- Grips a soldering iron and rides up and down with it on a small linear guide.
- Datum: the iron's axis, and the shoulder that rests on top of the holder.
- Iron: 22 mm barrel, straight for 46 mm below the shoulder. It must lift out upwards after one screw is loosened.
- Guide rail: 9 mm wide, 36 mm long, its seat 17 mm behind the axis, its middle 15 mm below the shoulder, M3 screws 20 mm apart.
- Wire guide: 11 mm wide, M4 screw 23 mm to the left and 33 mm below the shoulder, on a forward-facing seat 10 mm behind the axis.
- The tip presses with up to 6.5 N. It runs at 380 °C, 143 mm below the shoulder.
- 400 a year.

The iron comes out often, so a split clamp with one M4 screw holds it. The block is 28 x 39 mm and 38 mm high, which uses most of the straight barrel. It is milled from 6061-T6 and anodised black.

The bore is 22.02 mm, so the clamp closes only slightly to grip. A 6 mm slit opens it to the front, and the screw crosses the slit 16 mm ahead of the axis, clear of the barrel. The 3 mm side walls flex, while the back stays stiff for the rail.

The rail lies in a groove 9.05 mm wide and 1 mm deep, which keeps it parallel to the bore. Behind the bore 6 mm of metal remains for the M3 threads.

A lug at the lower left, 8 mm thick and 10 mm high, carries the wire guide, so the wire follows the tip as the iron moves.

The part in CadQuery (millimetres):

```python
"""Iron holder. A split clamp, with its origin on the iron's axis at the holder's underside, 38 mm below the iron's shoulder; the float's rail lies in its back, and its lug carries the wire guide."""

import cadquery as cq

CLEAR = {3: 3.4, 4: 4.5, 5: 5.5, 6: 6.6, 8: 9}
LEAD_IN = 0.5
CORNER = 2
HOLDER_H = 38
HOLDER_W = 28
HOLDER_D = 39
HOLDER_SLIT = 6
IRON_D = 22
IRON_BACK = 18
PINCH_AT = (-16, 10)  # from the iron's axis and the holder's underside
FLOAT_GROOVE = 1
FLOAT_PLAY = 0.05
FLOAT_RAIL, FLOAT_RAIL_Z, FLOAT_RAIL_HOLES = (36, 9, 6.5), 23, [(-10, 0), (10, 0)]  # MGN9, on the holder's back
LUG_Y, LUG_H, GUIDE_X, GUIDE_W = 10, 10, -23, 11  # the holder's lug, and the wire guide that hangs on it
LUG_FILLET = 3.5

HOLDER_BORE, HOLDER_FRONT, LUG_END = IRON_D + 0.02, IRON_BACK - HOLDER_D, GUIDE_X - GUIDE_W / 2

foot = (
    cq.Workplane("XY")
    .moveTo(LUG_END, LUG_Y)
    .lineTo(-HOLDER_W / 2 - LUG_FILLET, LUG_Y)
    .tangentArcPoint((LUG_FILLET, -LUG_FILLET), relative=True)
    .lineTo(0, LUG_Y - LUG_FILLET)
    .lineTo(0, IRON_BACK)
    .lineTo(LUG_END, IRON_BACK)
    .close()
    .extrude(LUG_H)
)
bore = cq.Workplane("XY").circle(HOLDER_BORE / 2).extrude(HOLDER_H)
slit = cq.Workplane("XY", origin=(0, HOLDER_FRONT, 0)).box(
    HOLDER_SLIT, -HOLDER_FRONT, HOLDER_H, centered=(True, False, False)
)
groove = cq.Workplane("XY", origin=(0, IRON_BACK - FLOAT_GROOVE, 0)).box(
    FLOAT_RAIL[1] + FLOAT_PLAY, FLOAT_GROOVE, HOLDER_H, centered=(True, False, False)
)

holder = (
    cq.Workplane("XY", origin=(0, HOLDER_FRONT, 0))
    .box(HOLDER_W, HOLDER_D, HOLDER_H, centered=(True, False, False))
    .edges("|Z and <Y")
    .fillet(CORNER)
    .union(foot)
    .cut(bore)
    .faces(">Z")
    .edges(cq.selectors.RadiusNthSelector(-1))
    .chamfer(LEAD_IN)
    .cut(slit)
    .cut(groove)
)

pinch = cq.Workplane("YZ", origin=(HOLDER_W / 2, 0, 0))
rail = cq.Workplane("ZX", origin=(0, IRON_BACK - FLOAT_GROOVE, FLOAT_RAIL_Z))
back = cq.Workplane("ZX", origin=(0, IRON_BACK, 0))
holder = (
    holder.copyWorkplane(pinch)
    .pushPoints([PINCH_AT])
    .hole(4, HOLDER_W)
    .copyWorkplane(pinch)
    .pushPoints([PINCH_AT])
    .hole(CLEAR[4], HOLDER_W / 2)
    .copyWorkplane(rail)
    .pushPoints(FLOAT_RAIL_HOLES)
    .hole(3, IRON_BACK)
    .copyWorkplane(back)
    .pushPoints([(LUG_H / 2, GUIDE_X)])
    .hole(4, IRON_BACK - LUG_Y)
)

result = holder
```
